Three screw heads show under the ball caster of a teaching robot. Design a cover that hides them, goes on by hand and comes off again without tools.

Heights are from the centre of the 12 mm ball, upward positive. The caster's steel cup is 13.6 mm across up to +7.6 and rounds in slightly below 0, down to its lip at -2. A neck in it, 12.8 mm across at its floor, runs from +5.4 to +6.6 with 45-degree flanks. Above +7.6 a rim 15 mm across reaches the 28 mm mounting plate, whose underside is at +10. The screw heads, 5.5 mm across, sit on a 21 mm circle and hang down to +8.

The caster may lean 9 degrees; keep 2.5 mm off the floor even then. A door threshold can strike from the front with 100 N. Indoor use, 10,000 a year.

A bowl 32 mm across, with its rim at +9, surrounds the heads and stops 1 mm short of the plate. Its foot starts level with the cup's lip and rises outward at 15 degrees, so it stays 2.9 mm off the floor when the caster leans.

Six fingers inside the bowl snap into the cup's neck. Their barbs catch by 0.35 mm. Over 6.2 mm of finger, about 1.2 mm thick and slightly curved, that strains the root by about 2 %, which PP takes repeatedly. The barbs slope at 45 degrees on both sides, so the cover also pulls off, and takes no more force to push on. Their upper slope is 0.4 mm high, so it ends with the neck at +6.6 and clears it by 0.05 mm. A slope of 0.8 mm would run on to +7.0 and overlap the cup by 0.15 mm at the neck's end. That would keep the fingers sprung, and as PP creeps, the catch would weaken. The fingers end at +7.6, under the cup's rim and clear of the heads.

It is injection moulded with 1.1 mm walls. The core forms the fingers from above and a pin forms the bore from below. They meet at the barbs' crest, so nothing is undercut. Whether the cover stays on after a threshold hit has to be tested.

CAD program (FreeCAD, mm):

```python
"""Caster cover. A bowl that is pushed over the cup until its fingers stop under the cup's rim, and their barbs catch in its neck."""

import math
import FreeCAD as App
import Part
from FreeCAD import Vector

DRAFT = 1
SLIP = 0.1
ROOT_R = 0.4  # in moulded inside corners
FLANGE_Z = 10
CUP_D = 13.6
CUP_LIP_Z = -2
CUP_RIM_T = 2.4
NECK_Z = 6
NECK_W = 0.4
COVER_D, COVER_T, COVER_RIM_Z, COVER_FOOT_D, COVER_BULGE, COVER_EDGE_R = 32, 1.1, 9, 23, 0.5, 2
COVER_MOUTH, COVER_FOOT_ANGLE = 14.2, 15  # the foot rises from the cup's lip, and stays 2.9 off the floor
FINGERS, FINGER_SLIT, BARB, BARB_LEAD = 6, 3, 0.35, 0.4  # they catch in the cup's neck, and the lead ends with it: 50 N to pull off, and no more to push on
FINGER_TOP = FLANGE_Z - CUP_RIM_T  # under the screws' heads


def lean(depth, draft=DRAFT):
    """What the draft takes off a wall of this depth."""
    return depth * math.tan(math.radians(draft))


def cup_neck(radius, depth):
    """The flanks and floor of the neck as points at (r, 0, z), from below."""
    return [Vector(radius, 0, NECK_Z - NECK_W / 2 - depth), Vector(radius - depth, 0, NECK_Z - NECK_W / 2),
            Vector(radius - depth, 0, NECK_Z + NECK_W / 2), Vector(radius, 0, NECK_Z + NECK_W / 2 + depth)]


def arc(start, end, centre, radius):
    """The short arc from start to end."""
    middle = centre + (start + end - centre * 2).normalize() * radius
    return Part.Arc(start, middle, end).toShape()


def bowl_side(top, corner, inward, fillet_r):
    """The bulged side from top to corner, its fillet into the line from corner to inward, and where the fillet ends."""
    chord = corner - top
    side_r = (chord.Length ** 2 / 4 + COVER_BULGE ** 2) / (2 * COVER_BULGE)
    outward = Vector(-chord.z, 0, chord.x).normalize()
    side_centre = (top + corner) * 0.5 - outward * (side_r - COVER_BULGE)

    # the fillet's centre is fillet_r above the line, and fillet_r inside the arc
    along = (inward - corner).normalize()
    up = Vector(along.z, 0, -along.x)
    start = corner + up * fillet_r
    offset = start - side_centre
    b = offset.dot(along)
    travel = -b - math.sqrt(b ** 2 - offset.dot(offset) + (side_r - fillet_r) ** 2)
    centre = start + along * travel
    on_side = centre + (centre - side_centre).normalize() * fillet_r
    on_line = centre - up * fillet_r
    return arc(top, on_side, side_centre, side_r), arc(on_side, on_line, centre, fillet_r), on_line


rim, foot, mouth, bore = COVER_D / 2, COVER_FOOT_D / 2, COVER_MOUTH / 2, (CUP_D + SLIP) / 2
heel = Vector(foot, 0, CUP_LIP_Z + lean(foot - mouth, COVER_FOOT_ANGLE))
root = Vector(mouth + COVER_T, 0, CUP_LIP_Z + COVER_T + lean(COVER_T, COVER_FOOT_ANGLE))
inner_heel = Vector(foot - 0.7 * COVER_T, 0, heel.z + 0.85 * COVER_T)
barb = cup_neck(bore, BARB + SLIP / 2)[:3]
lip = Vector(mouth, 0, CUP_LIP_Z)
finger_edge = Vector(root.x - lean(FINGER_TOP - root.z), 0, FINGER_TOP)
rim_outside = Vector(rim, 0, COVER_RIM_Z)
rim_inside = Vector(rim - COVER_T, 0, COVER_RIM_Z)

outer_side, outer_fillet, foot_start = bowl_side(rim_outside, heel, lip, COVER_EDGE_R)
inner_side, inner_fillet, floor_end = bowl_side(rim_inside, inner_heel, root, COVER_EDGE_R - COVER_T)

# fillet at the root of the fingers
wall_dir = (finger_edge - root).normalize()
floor_dir = (inner_heel - root).normalize()
half_angle = wall_dir.getAngle(floor_dir) / 2
root_centre = root + (wall_dir + floor_dir).normalize() * (ROOT_R / math.sin(half_angle))
wall_end = root + wall_dir * (ROOT_R / math.tan(half_angle))
floor_start = root + floor_dir * (ROOT_R / math.tan(half_angle))

fingers = Part.makePolygon([foot_start, lip, *barb, Vector(bore, 0, barb[-1].z + BARB_LEAD),
                            Vector(bore + SLIP / 2, 0, FINGER_TOP), finger_edge, wall_end])
section = Part.Wire([
    outer_side,
    outer_fillet,
    *fingers.Edges,
    arc(wall_end, floor_start, root_centre, ROOT_R),
    Part.LineSegment(floor_start, floor_end).toShape(),
    inner_fillet,
    inner_side,
    Part.LineSegment(rim_inside, rim_outside).toShape(),
])
cover = Part.Face(section).revolve(Vector(0, 0, 0), Vector(0, 0, 1), 360)


def slit_outline(z, grow):
    """The outline of the slit on the x axis at this height, grown on all sides."""
    x = mouth + COVER_T / 4
    dx, dy = 2.5 * COVER_T / 2 + grow, FINGER_SLIT / 2 + grow
    return Part.makePolygon([Vector(x - dx, -dy, z), Vector(x + dx, -dy, z), Vector(x + dx, dy, z),
                             Vector(x - dx, dy, z), Vector(x - dx, -dy, z)])


slit_z, slit_h = root.z + 1.5 * ROOT_R, FINGER_TOP - root.z
slit = Part.makeLoft([slit_outline(slit_z, 0), slit_outline(slit_z + slit_h, lean(slit_h))], True, True)
cover = cover.cut([slit.rotated(Vector(0, 0, 0), Vector(0, 0, 1), i * 360 / FINGERS) for i in range(FINGERS)])

result = cover
Part.show(result)
```
